A robot's flange is kept level by a parallelogram, and this is its forward link, between a lever at the elbow and the wrist.

Measure from the first pin's centre, in the link's mid-plane. The second pin is 1,320 mm away, and both stand on faces 30 mm to the same side. Each pin has a shoulder 15 mm from its face, where its 40 mm journal starts. On each journal run two tapered bearings, 68 x 19 mm, with a 50 x 62 x 7 seal next to the pin's foot and a 104 mm lid opposite, which with its shim reaches 4 mm into the eye and is held by four M6 on a circle of 84. At one end of travel, the arm's back comes within about 50 mm of the line between the pins, away from the ends.

The link pulls 4.2 kN at rest and sees up to 10 kN either way in an emergency stop. It must be greasable. We build 200 robots a year.

Nothing stands on the line between the pins, so the link is straight and sees mainly pull and push. The middle of each bearing pair lies 4 mm from the shank's mid-plane, which adds a little sideways bending. Its shank is 64 x 22 mm. The half width of 32 leaves about 18 mm to the arm's back.

Strength is no issue: 10 kN on 1,408 mm² is 7 MPa. At 4 mm it also gives 40 N m, about 8 MPa on the shank's 5,160 mm³, so about 15 MPa in all. Push is what counts over such a length. Taken as pinned at both ends, the shank buckles sideways at about 54 kN, five times the load.

The eyes need far more metal than the shank, 112 mm across and 54 wide, to house bearings, seal and lid screws. Sand-cast ductile iron gives both in one piece, parted along the mid-plane. Both eyes open to the same side, so both bearing seats are bored from that side; the seal seats follow from the back. Each eye has a drilled way for a grease nipple.

CAD program (CadQuery, mm):

```python
"""Front rod."""

import math
import cadquery as cq

UPPER_L = 1320
DRAFT, TOOLING_D = 1.5, 8.5
ROUGH_BREAK = 1
PRESS = 0.02
PITCH = {6: 1}
TAP_DRILL = {6: 5}
LEAD_IN = 0.8

EYE_W = 54
EYE_R = 56
EYE_MOUTH = 4
ROD_BEARING, ROD_SEAL = (40, 68, 19), (50, 62, 7)  # 32008
EYE_DEPTH = 2 * ROD_BEARING[2] + EYE_MOUTH
CAP_SCREW_PCD = 84
ROD_R, ROD_T, ROD_EDGE = 32, 22, 6
TOP = EYE_W / 2


def turned(points):
    """A solid of revolution about Z from its (r, z) corners."""
    return cq.Workplane("XZ").polyline(points).close().revolve(360, (0, 0, 0), (0, 1, 0))


def tapped_hole(thread, depth):
    """A blind hole is drilled deeper than it is tapped."""
    r, drill_r = thread / 2, TAP_DRILL[thread] / 2
    drill_depth = depth + 2 * PITCH[thread]
    return turned([
        (0, 0), (r, 0), (r, -depth), (drill_r, -depth),
        (drill_r, -drill_depth), (0, -drill_depth - 0.6 * drill_r),
    ])


def grease_way(x, angle):
    """On the rim, between seal and bearings."""
    c, s = math.cos(math.radians(angle)), math.sin(math.radians(angle))
    mouth = cq.Plane(
        origin=(x + EYE_R * c, EYE_R * s, TOP - EYE_DEPTH - 2),
        xDir=(0, 0, 1),
        normal=(c, s, 0),
    )
    drill = cq.Workplane(mouth).circle(TAP_DRILL[6] / 2).extrude(-(EYE_R - 29))
    return drill.union(cq.Workplane(mouth).circle(6 / 2).extrude(-8))


# The casting, with draft both ways from its parting
half_rod = (
    cq.Workplane("XY")
    .center(UPPER_L / 2, 0)
    .slot2D(UPPER_L + 2 * ROD_R, 2 * ROD_R)
    .extrude(ROD_T / 2, taper=DRAFT)
    .faces(">Z").edges().fillet(ROD_EDGE)
)
rod = half_rod.union(half_rod.mirror("XY"))

rim_r = EYE_R - 0.5
rim_break = turned([
    (rim_r - ROUGH_BREAK, TOP),
    (rim_r + ROUGH_BREAK, TOP - 2 * ROUGH_BREAK),
    (rim_r + ROUGH_BREAK, TOP),
])
half_eye = cq.Workplane("XY").circle(EYE_R).extrude(TOP, taper=DRAFT).cut(rim_break)
eye = half_eye.union(half_eye.mirror("XY"))

# Milled bores for the bearings and the seal, each with a lead-in
bearing_r = (ROD_BEARING[1] - PRESS) / 2
seal_r = ROD_SEAL[1] / 2
bore = turned([
    (0, TOP),
    (bearing_r + LEAD_IN, TOP),
    (bearing_r, TOP - LEAD_IN),
    (bearing_r, TOP - EYE_DEPTH),
    (seal_r, TOP - EYE_DEPTH),
    (seal_r, -TOP + LEAD_IN),
    (seal_r + LEAD_IN, -TOP),
    (0, -TOP),
])

cap_screw = tapped_hole(6, 14).val()
cap_screws = (
    cq.Workplane("XY", origin=(0, 0, TOP))
    .polarArray(CAP_SCREW_PCD / 2, 45, 360, 4)
    .eachpoint(lambda loc: cap_screw.moved(loc))
)

piece = rod.union(eye).union(eye.translate((UPPER_L, 0, 0)))
for x, nipple_angle in ((0, 170), (UPPER_L, 55)):
    piece = (
        piece.cut(bore.translate((x, 0, 0)))
        .cut(cap_screws.translate((x, 0, 0)))
        .cut(grease_way(x, nipple_angle))
    )

# Holes by which the piece is screwed to the router's table
tooling_holes = (
    cq.Workplane("XY")
    .pushPoints([(80, 0), (UPPER_L - 80, 0)])
    .circle(TOOLING_D / 2)
    .extrude(EYE_W / 2, both=True)
)

result = piece.cut(tooling_holes)
```
